- Blocks a slot sensor once per turn of a rotary table, to mark home.
- Datum: the table's fixture face, z = 0, and the table's axis.
- Table: a flat 56 from the axis, with two M2.5 threads 14 apart at z 8.5.
- Sensor, fixed: its fork spans 63.25 to 75.25 from the axis and starts at z 4. The slot is 5 wide, centred at 69.25, and open downward; its floor is at z 10.5.
- Fixtures may cover the whole plane z = 0.
- Nothing may sweep beyond a 155 mm circle.
- Coolant mist and swarf; the odd knock while fixtures are changed.
- 400 a year.

The slot opens toward the fixture, so the flag has to dip under the fork and come up inside it. A strip bent twice does that: foot on the flat, floor under the fork, blade up into the slot.

Stainless sheet, 1.5 mm thick, stands coolant without a coating. Laser cutting and two bends need no special tool at 400 a year.

The floor lies from z 1 to 2.5. That is 1 mm off the fixture and 1.5 below the fork. The blade stands in the middle of the slot with 1.75 mm on each side, and rises to z 9, so 5 mm of it is inside and 1.5 remains to the slot's floor. It sweeps a 140 mm circle.

The foot is 20 wide for the two screws. The strip tapers from 14 mm there to 8 at the blade, which keeps the root stiff.

The model, in CadQuery:

```python
"""Home flag. Its foot lies on x = 0; z is the height over the table face."""

import cadquery as cq

CLEAR = {2.5: 2.9, 3: 3.4, 4: 4.5, 5: 5.5}  # ISO 273 medium
FLAT_X = -56  # seat of the home flag
FLAG_T, FLAG_BEND_R, FLAG_W, FLAG_ROOT_W, FLAG_SWEEP_D = 1.5, 1.5, 8, 14, 140
FLAG_LOW, FLAG_TIP, FLAG_FOOT_W, FLAG_FOOT_H, FLAG_FOOT_R = 1, 9, 20, 7, 1.5
FLAG_SCREW = 2.5
FLAG_SCREW_Z = 8.5
FLAG_SPAN = 14
FLAG_HOLES = [(FLAT_X, side * FLAG_SPAN / 2, FLAG_SCREW_Z) for side in (1, -1)]
FLAG_REACH = FLAG_SWEEP_D / 2 + FLAT_X


def flag_strip(foot, tip):
    """Plan of the strip from x = foot to x = tip: it narrows between its two bends."""
    bend = FLAG_BEND_R + FLAG_T
    half = [(foot, FLAG_ROOT_W / 2), (-bend, FLAG_ROOT_W / 2), (bend - FLAG_REACH, FLAG_W / 2), (tip, FLAG_W / 2)]
    return cq.Workplane("XY").polyline(half + [(x, -y) for x, y in reversed(half)]).close()


bend = FLAG_BEND_R + FLAG_T
strip = (
    cq.Workplane("XZ")
    .moveTo(0, FLAG_TIP)
    .lineTo(0, FLAG_LOW + bend)
    .tangentArcPoint((-bend, -bend))
    .lineTo(bend - FLAG_REACH, FLAG_LOW)
    .tangentArcPoint((-bend, bend))
    .lineTo(-FLAG_REACH, FLAG_TIP)
    .lineTo(FLAG_T - FLAG_REACH, FLAG_TIP)
    .lineTo(FLAG_T - FLAG_REACH, FLAG_LOW + bend)
    .tangentArcPoint((FLAG_BEND_R, -FLAG_BEND_R))
    .lineTo(-bend, FLAG_LOW + FLAG_T)
    .tangentArcPoint((FLAG_BEND_R, FLAG_BEND_R))
    .lineTo(-FLAG_T, FLAG_TIP)
    .close()
    .extrude(FLAG_ROOT_W / 2, both=True)
    .intersect(flag_strip(0, -FLAG_REACH).extrude(FLAG_TIP))
)
foot = (
    cq.Workplane("YZ", origin=(0, 0, FLAG_SCREW_Z))
    .rect(FLAG_FOOT_W, FLAG_FOOT_H)
    .extrude(-FLAG_T)
    .edges("|X")
    .fillet(FLAG_FOOT_R)
)
holes = (
    cq.Workplane("YZ")
    .pushPoints([(y, z) for _, y, z in FLAG_HOLES])
    .circle(CLEAR[FLAG_SCREW] / 2)
    .extrude(-FLAG_T)
)

result = strip.union(foot).cut(holes)
```
